- Turns a 300-pulse encoder from a robot's rear wheel, to measure distance in steps of 0.2 mm or finer. The tyre is 26 mm across.
- Meshes with the wheel's gear: 42 teeth, module 0.5, 20°, at 15.55 mm centres.
- Encoder shaft 2 mm, with a flat 0.6 mm off centre. From the encoder's mounting face, the flat starts at 2.2 mm and the shaft ends at 7.5 mm; a bracket fills 0 to 2 mm and the wheel gear's teeth lie at 5.2 to 8 mm. Two screw heads, 3 mm across, stand on the bracket up to 3.6 mm, centred 4.5 mm either side of the shaft; the wheel's rim, 21.6 mm across, starts at 8 mm.
- Carries only the encoder's friction, but follows hard starts and stops up to about 6,200 rpm.
- Removable. Two a year.

The centre distance settles the tooth count: (42 + 20) × 0.5 / 2 = 15.5 mm, plus 0.05 mm of running clearance. Twenty teeth need no profile shift to avoid undercut.

The encoder then turns 2.1 times per wheel turn, so one pulse is π × 26 / (300 × 2.1) = 0.13 mm of track.

With almost no load, low inertia matters more than strength, hence aluminium 6061-T6, turned and then hobbed. The teeth are 2.7 mm wide on the end of a 5.2 mm hub, 2.8 mm long, which carries them out from the bracket to the wheel gear. The hub is well below the root diameter, so the hob passes freely.

An M1.6 set screw through the hub bears on the flat. Slip here would falsify the distance. A plain press on a round shaft would hold so small a load too, but the gear has to come off again.

The part in build123d (millimetres):

```python
"""Encoder gear. z = 0 is the hub's plain end, 2.2 mm out from the encoder's mounting face; z points outward, to the teeth."""

import math
from build123d import *

M1_6 = 1.6
EDGE = 0.2  # broken edge of small turned pieces
MODULE, PRESSURE_ANGLE, THINNING = 0.5, 20, 0.03
ENCODER_TEETH = 20
SHAFT_D = 2.0
PINION_HUB_D = 5.2
PINION_HUB_L = 2.8
PINION_W = 2.7
SET_SCREW_Z = 1.4
ON_FLOOR = (Align.CENTER, Align.CENTER, Align.MIN)


def polar(r, degrees):
    return r * math.cos(math.radians(degrees)), r * math.sin(math.radians(degrees))


def tip_d(teeth, shift=0.0):
    return MODULE * (teeth + 2 + 2 * shift)


def gear_outline(teeth, shift=0.0, z=0.0):
    """Involute spur teeth, the first one on +x."""
    alpha, pitch_r = math.radians(PRESSURE_ANGLE), MODULE * teeth / 2
    base_r, tip_r = pitch_r * math.cos(alpha), tip_d(teeth, shift) / 2
    root_r = tip_r - 2.25 * MODULE
    thickness = MODULE * (math.pi / 2 + 2 * shift * math.tan(alpha)) - THINNING

    def half_angle(r):
        roll = math.acos(min(base_r / r, 1))
        return math.degrees(thickness / 2 / pitch_r + math.tan(alpha) - alpha - math.tan(roll) + roll)

    radii = [root_r + (tip_r - root_r) * k / 5 for k in range(6)]
    step = 360 / teeth
    with BuildSketch(Plane.XY.offset(z)) as outline:
        with BuildLine():
            for k in range(teeth):
                rising = [polar(r, k * step - half_angle(r)) for r in radii]
                falling = [polar(r, k * step + half_angle(r)) for r in reversed(radii)]
                Spline(*rising)
                ThreePointArc(rising[-1], polar(tip_r, k * step), falling[0])
                Spline(*falling)
                ThreePointArc(falling[-1], polar(root_r, (k + 0.5) * step), polar(root_r, (k + 1) * step - half_angle(root_r)))
        make_face()
    return outline.sketch


teeth = ENCODER_TEETH
shift = 0

with BuildPart() as gear:
    Cylinder(PINION_HUB_D / 2, PINION_HUB_L, align=ON_FLOOR)
    extrude(gear_outline(teeth, shift, PINION_HUB_L), PINION_W)
    with Locations(Plane.XY.reverse()):
        CounterSinkHole(SHAFT_D / 2, SHAFT_D / 2 + EDGE, counter_sink_angle=90)
    with Locations(Plane((0, 0, SET_SCREW_Z), z_dir=(0, 1, 0))):
        Cylinder(M1_6 / 2, PINION_HUB_D, align=ON_FLOOR, mode=Mode.SUBTRACT)

result = gear.part
```
